The hub links a reducer's shaft to a hanging drive shaft and keeps the latter's blows out of the reducer. Heights are from the joint face below, z up.

- Reducer: 14 mm shaft with a 5 mm key, from z 10 to 40, where a 17 mm shoulder begins; its housing starts at z 42. Peak torque 12 N m. No play is allowed at the key. A screwdriver can reach in from the side at z 35.8.
- Bearing: 35 x 62 x 20 mm, from z 11 to 31, with its outer ring held by others. It must take 8 kN down and 7 kN up from the hub.
- Hanging shaft's flange: 24 mm pilot, 2 mm high; four M4 on 45 mm at 45 degrees; a 4 mm dowel 22.5 mm from the axis at 180 degrees. Its screws come from below.
- Below the bearing the hub turns in a 56 mm bore.

300 a year.

The blows must enter the bearing's inner ring both ways. From below, a 41 mm shoulder meets it. For the pull downward a circlip sits in a groove at z 31, 33 mm across; its flank of 107 mm² takes 8 kN at 75 MPa. Stainless 303 bears that, and needs no coating on its fitted faces.

The bearing's seat and the 14 mm bore are turned in one chucking, because the reducer's shaft would bend at every turn if they ran out. The seat is a press fit.

The flange is 54 mm across, 1 mm clear of the bore round it, and 10 mm thick, enough for M4 threads 7.2 mm deep. A recess of 24 mm, 3 mm deep, centres the hanging shaft, and the pressed dowel clocks it.

The keyway is broached right through. An M4 thread above the circlip takes a set screw that presses on the key and removes its play.

The model, in build123d:

```python
"""Drive hub."""

import math
from build123d import *

JOINT_HALF = 28
UPPER_JOINT_Z = 38
COUPLING_D = 54
COUPLING_CIRCLE = 45
COUPLING_PILOT = 24
COUPLING_T = 6
COUPLING_DOWEL_SEAT = 3.98
COUPLING_DOWEL_DEPTH = 6
COUPLING_THREAD_L = 7.2
DRIVE_HUB_L, DRIVE_HUB_T, DRIVE_HUB_RECESS_L, HUB_KEY_W, HUB_KEYWAY_TO = 39, 10, 3, 5, 9.3  # DIN 6885
HUB_SET_D = 4
HUB_BEARING_BORE = 35
HUB_BEARING_W = 20
HUB_SHOULDER_D = 41
HUB_SHOULDER_L = 1
HUB_SEAT_D = HUB_BEARING_BORE + 0.01  # the middle of k6, a press fit
CIRCLIP_GROOVE_D = 33
CIRCLIP_GROOVE_W = 1.6
DRIVE_HUB_Z = UPPER_JOINT_Z + JOINT_HALF + COUPLING_T
HUB_BEARING_Z = DRIVE_HUB_Z + DRIVE_HUB_T + HUB_SHOULDER_L
HUB_BEARING_TOP = HUB_BEARING_Z + HUB_BEARING_W
TOOL_SHAFT = 14
LEAD = 0.5  # lead-in chamfer of seats and spigots
UP, DOWN = (Align.CENTER, Align.CENTER, Align.MIN), (Align.CENTER, Align.CENTER, Align.MAX)


def polar(radius, *angles):
    return [(radius * math.cos(math.radians(a)), radius * math.sin(math.radians(a))) for a in angles]


def circle_of(diameter, count, start=0):
    return polar(diameter / 2, *(start + 360 * k / count for k in range(count)))


def rounded(points):
    """A closed outline through (x, y) or (x, y, corner radius)."""
    with BuildSketch() as outline:
        Polygon(*[p[:2] for p in points], align=None)
        for x, y, *radius in points:
            if radius:
                fillet(outline.vertices().sort_by_distance((x, y, 0))[0], radius[0])
    face = outline.sketch.face()
    return face if face.normal_at().Z > 0 else -face


def half_section(points):
    """The half section (radius, z) of a round piece."""
    return Plane.XZ * rounded(points)


def holes(points, z, d, depth):
    """Cuts holes of the piece being built from the level z; a negative depth goes up."""
    with Locations([(x, y, z) for x, y in points]):
        Cylinder(d / 2, abs(depth), align=DOWN if depth > 0 else UP, mode=Mode.SUBTRACT)


COUPLING_BOLTS = circle_of(COUPLING_CIRCLE, 4, 45)
COUPLING_DOWEL = (-COUPLING_CIRCLE / 2, 0)


def groove_section(d, z, width):
    return half_section([(d / 2, z), (d, z), (d, z + width), (d / 2, z + width)])


CIRCLIP_AT = HUB_BEARING_TOP - DRIVE_HUB_Z
HUB_SET_AT = (CIRCLIP_AT + CIRCLIP_GROOVE_W + DRIVE_HUB_L) / 2

r, shoulder, seat, bore, recess = (d / 2 for d in (COUPLING_D, HUB_SHOULDER_D, HUB_SEAT_D, TOOL_SHAFT, COUPLING_PILOT))
with BuildPart() as hub:
    revolve(half_section([(recess + LEAD, 0), (r - LEAD, 0), (r, LEAD), (r, DRIVE_HUB_T - LEAD), (r - LEAD, DRIVE_HUB_T), (shoulder, DRIVE_HUB_T), (shoulder, DRIVE_HUB_T + HUB_SHOULDER_L),
                          (seat, DRIVE_HUB_T + HUB_SHOULDER_L), (seat, DRIVE_HUB_L - LEAD), (seat - LEAD, DRIVE_HUB_L),
                          (bore + LEAD, DRIVE_HUB_L), (bore, DRIVE_HUB_L - LEAD), (bore, DRIVE_HUB_RECESS_L), (recess, DRIVE_HUB_RECESS_L), (recess, LEAD)]), Axis.Z)
    revolve(groove_section(CIRCLIP_GROOVE_D, CIRCLIP_AT, CIRCLIP_GROOVE_W), Axis.Z, mode=Mode.SUBTRACT)
    Box(HUB_KEYWAY_TO, HUB_KEY_W, DRIVE_HUB_L, align=(Align.MIN, Align.CENTER, Align.MIN), mode=Mode.SUBTRACT)
    holes(COUPLING_BOLTS, 0, 4, -COUPLING_THREAD_L)
    holes([COUPLING_DOWEL], 0, COUPLING_DOWEL_SEAT, -COUPLING_DOWEL_DEPTH)
    with Locations(Pos(0, 0, HUB_SET_AT) * Rot(0, 90, 0)):
        Cylinder(HUB_SET_D / 2, HUB_SEAT_D, align=UP, mode=Mode.SUBTRACT)

result = hub.part
```
